Round each drive wheel of a service robot runs a glowing arc that shows people its state from the side. The arc fills the gap between the wheel arch in the outer shell and a flat cover in front of the wheel. Both are centred on the axle, 85 mm above the floor: the arch has a radius of 118 mm and the cover 106 mm, and both run straight down from axle height to about 30 mm above the floor. Shell and cover are 3 mm thick and lie on a common clear plate, with a 2 W LED strip behind it. The light should look even and sit level with its neighbours. It carries no load beyond knocks, which the plate takes, and is wiped with disinfectant. With two to a robot, 240 are needed a year.

Single LEDs would show as dots through a clear part, so this one is opal acrylic, which spreads the light through its thickness. A flat arc can be laser-cut from sheet, and the laser leaves a clean edge that needs no polishing, only annealing, so that disinfectant does not craze it.

The gap is 12 mm wide. Half a millimetre of play on each side leaves a band 11 mm wide, from a radius of 106.5 to 117.5 mm, so it drops in even if the routed arch is slightly off. The sheet is 3 mm thick, as the shell and the cover are, and all three lie level on the plate behind. The legs end 31 mm above the floor, level with the cover. There are no holes: the plate behind gives a bonding face along the whole arc, and screws would show as shadows.

The part in CadQuery (millimetres):

```python
"""Wheel light. The opal arc between the wheel arch and its cover."""

import cadquery as cq

INSERT_PLAY = 0.5  # round an insert in its routed opening
BASE_FOOT = 30
AXLE_Z = 85
ARC_R = 118
ARC_WIDTH = 12
ARC_T = 3


def arch(r, foot):
    """The wheel arc, lying flat: x runs along the robot from the axle, y is the height above the floor. Round above the axle, straight below it."""
    return (
        cq.Workplane("XY")
        .moveTo(r, AXLE_Z)
        .lineTo(r, foot)
        .lineTo(-r, foot)
        .lineTo(-r, AXLE_Z)
        .threePointArc((0, AXLE_Z + r), (r, AXLE_Z))
        .close()
        .extrude(ARC_T)
    )


light = arch(ARC_R - INSERT_PLAY, BASE_FOOT + 1).cut(
    arch(ARC_R - ARC_WIDTH + INSERT_PLAY, 0)
)

result = light
```
